On each side of a quadcopter the front and rear motor pads should be tied together, so that a knock on one arm doesn't close the 18 mm gap between the propellers. Design that tie. It lies flat against the undersides of both pads, which are level.

From the middle of the aircraft, x across and y to the tail, it can use two M3 holes at the front pad, (144.9, -73.0) and (149.5, -61.5), and two at the rear, (140.6, 142.9) and (131.5, 151.3). These are slot centres: each screw may sit 0.75 mm either way along the line to its rotor axis, which is at (153.0, -69.5) or (140.2, 151.6).

A neighbouring guard puts 4 mm under the motors' other screws, and all motor screws must be one length. At full thrust the rear pad rises about 1.2 mm more than the front. The piece lies in the propellers' wash. We need 800 a year, one piece for both sides.

The equal screw length fixes the thickness at 4 mm. I mill the brace from phenolic laminate sheet of that gauge: light, and flexible enough to follow the pads. Taking 7 GPa and both ends held, a 1.2 mm difference over 204.6 mm gives 6 × 7,000 × 1.2 × 2 / 204.6² = 2.4 MPa, which is negligible.

Between the pads it is a straight strip only 5.5 mm wide, to block little air. At each end it widens over 10 mm into a bent tab, 8.5 mm wide, that covers both screws. Two screws per end stop the brace from pivoting, but the slim strip resists a turning pad with only 4 × 7,000 × 55.5 / 204.6 = 7,600 N mm per radian, or 0.13 N m per degree. So it holds the pads' distance and leaves their angle to the arms. A knock that closes the gap pushes the strip endwise, and with both ends held it buckles at 4π² × 7,000 × 29.3 / 204.6² = 193 N. A harder knock bows it, and the arms must take the rest. The holes are slots 3.2 mm wide with 1.5 mm between end centres, pointing at the rotor axis, so they follow every motor circle. The bends are blended at 8 mm radius. The piece is flat and plain on both faces, so turned over it fits the other side.

The part in CadQuery (millimetres):

```python
"""Brace. A strip with a bent tab at each end, slotted like the two inner motor holes of a front and of a rear arm."""

from math import cos, radians, sin
import cadquery as cq

BRACE_T = 4
M3_HOLE = 3.2
STACK = 30.5
FRONT = dict(root=(STACK / 2, -STACK / 2), angle=-21.5, length=148)
REAR = dict(root=(STACK / 2, STACK / 2), angle=47.5, length=185)
MOTOR_CIRCLES = (16, 19)
MOTOR_SLOT_R, MOTOR_SLOT_L = sum(MOTOR_CIRCLES) / 4, (MOTOR_CIRCLES[1] - MOTOR_CIRCLES[0]) / 2
MOTOR_SLOT = MOTOR_SLOT_R * cos(radians(45))
BRACE_W, BRACE_END_W, BRACE_END_R, BRACE_TAPER_L, BRACE_BLEND_R = 5.5, 8.5, 4.2, 10, 8


def on_arm(arm, u, v=0):
    """Plan position of a point u along an arm on the +x side, and v across it."""
    a, (x, y) = radians(arm["angle"]), arm["root"]
    return x + u * cos(a) - v * sin(a), y + u * sin(a) + v * cos(a)


BRACE_SLOTS = [
    (on_arm(arm, arm["length"] - MOTOR_SLOT, side * MOTOR_SLOT), arm["angle"] - side * 45)
    for arm in (FRONT, REAR)
    for side in (-1, 1)
]

front_end, front_knee, rear_knee, rear_end = (cq.Vector(*position) for position, _ in BRACE_SLOTS)
corners = []
for end, knee, far in ((front_end, front_knee, rear_knee), (rear_end, rear_knee, front_knee)):
    out, along = (end - knee).normalized() * (BRACE_END_W / 2), (far - knee).normalized()
    tab, strip = cq.Vector(-out.y, out.x), cq.Vector(along.y, -along.x) * (BRACE_W / 2)
    neck, halfway = knee + along * BRACE_TAPER_L, (tab.normalized() + strip.normalized()).normalized()
    mitre = halfway * (tab.Length / halfway.dot(tab.normalized()))
    corners += [(neck - strip, BRACE_BLEND_R), (knee - mitre, BRACE_BLEND_R), (end + out - tab, BRACE_END_R),
                (end + out + tab, BRACE_END_R), (knee + mitre, BRACE_BLEND_R), (neck + strip, BRACE_BLEND_R)]

brace = cq.Workplane("XY").polyline([(p.x, p.y) for p, _ in corners]).close().extrude(BRACE_T)
for p, r in corners:
    brace = brace.edges(cq.selectors.NearestToPointSelector((p.x, p.y, BRACE_T / 2))).fillet(r)

for position, angle in BRACE_SLOTS:
    slot = (
        cq.Workplane("XY")
        .center(*position)
        .slot2D(MOTOR_SLOT_L + M3_HOLE, M3_HOLE, angle)
        .extrude(BRACE_T)
    )
    brace = brace.cut(slot)

result = brace
```
